- Electrical screen inside a vacuum switching tube. At each end of the tube, a thin metal cup is brazed edge-on to a ceramic cylinder. Where metal, ceramic and vacuum meet, a strong field could start a flashover; this part must shelter that ring.
- The open tube withstands 42 kV for a minute and 75 kV impulse.
- Datum: tube axis; z = 0 at the brazed ring, positive toward the cup's floor.
- Cup: inside radius 40, flat floor at z = 11. The screen is fixed to this floor and has its potential.
- Ceramic: inside radius 38.
- Inside the screen, at one end, a bellows of 23 mm radius; at the other, a getter ring of 27 mm radius, 1 mm thick, on the floor.
- A metal vapour screen at another potential, of 35.5 mm radius, begins at z = -25.
- It goes through vacuum brazing and must not give off gas later.
- 12,000 a year.

To shelter the brazed ring, a metal wall at the cup's potential has to pass it and go on. This shield starts on the cup's floor and reaches 9.5 mm beyond the ring, with 6.5 mm of vacuum between it and the ceramic.

A strong field also draws electrons from sharp edges. The free end is therefore turned inward with an outside radius of 3.5 mm: the round bend faces the vapour screen, and the cut edge looks toward the axis. The surface is polished for the same reason. About 16.5 mm remain to the vapour screen.

It is drawn from 1 mm stainless 304L, which withstands the brazing furnace and gives off little gas. With 12,000 a year of one shape for both ends, blanking, drawing and piercing tools pay.

The flange is 74 mm across. It has a flat ring 3 mm wide for spot welds and stays 3 mm clear of the cup's wall. The opening, 53 mm wide, leaves 3.5 mm round the bellows.

CAD program (OpenSCAD, mm):

```openscad
// End shield.
// Spot-welded to an end cup's floor, clear of its wall; it screens the edge where metal, ceramic and vacuum meet.

$fn = 180;

CUP_H = 12;
CUP_T = 1;
SHIELD_T = 1;
END_SHIELD_Z = CUP_H - CUP_T - SHIELD_T / 2;
END_SHIELD_RADIUS = 2.5;  // inside the folds
END_SHIELD_LINE = [[37, END_SHIELD_Z], [31, END_SHIELD_Z], [31, -9], [26.5, -9]];

function arc(centre, r, from, to, steps = 24) =
    [for (i = [0 : steps])
        let (a = from + (to - from) * i / steps)
        centre + r * [cos(a), sin(a)]];

// The section of a folded sheet, from the corners of its middle line:
// in along the top, down the wall, and in again along the bottom.
module folded(thickness, radius, points) {
    half = [0, thickness / 2];
    bend = radius + thickness / 2;
    outer = radius + thickness;
    top = points[1] + [bend, -bend];
    bottom = points[2] + [-bend, bend];

    polygon(concat(
        [points[0] + half],
        arc(top, outer, 90, 180),
        arc(bottom, radius, 0, -90),
        [points[3] + half, points[3] - half],
        arc(bottom, outer, -90, 0),
        arc(top, radius, 180, 90),
        [points[0] - half]
    ));
}

module end_shield() {
    rotate_extrude()
        folded(SHIELD_T, END_SHIELD_RADIUS, END_SHIELD_LINE);
}

end_shield();
```
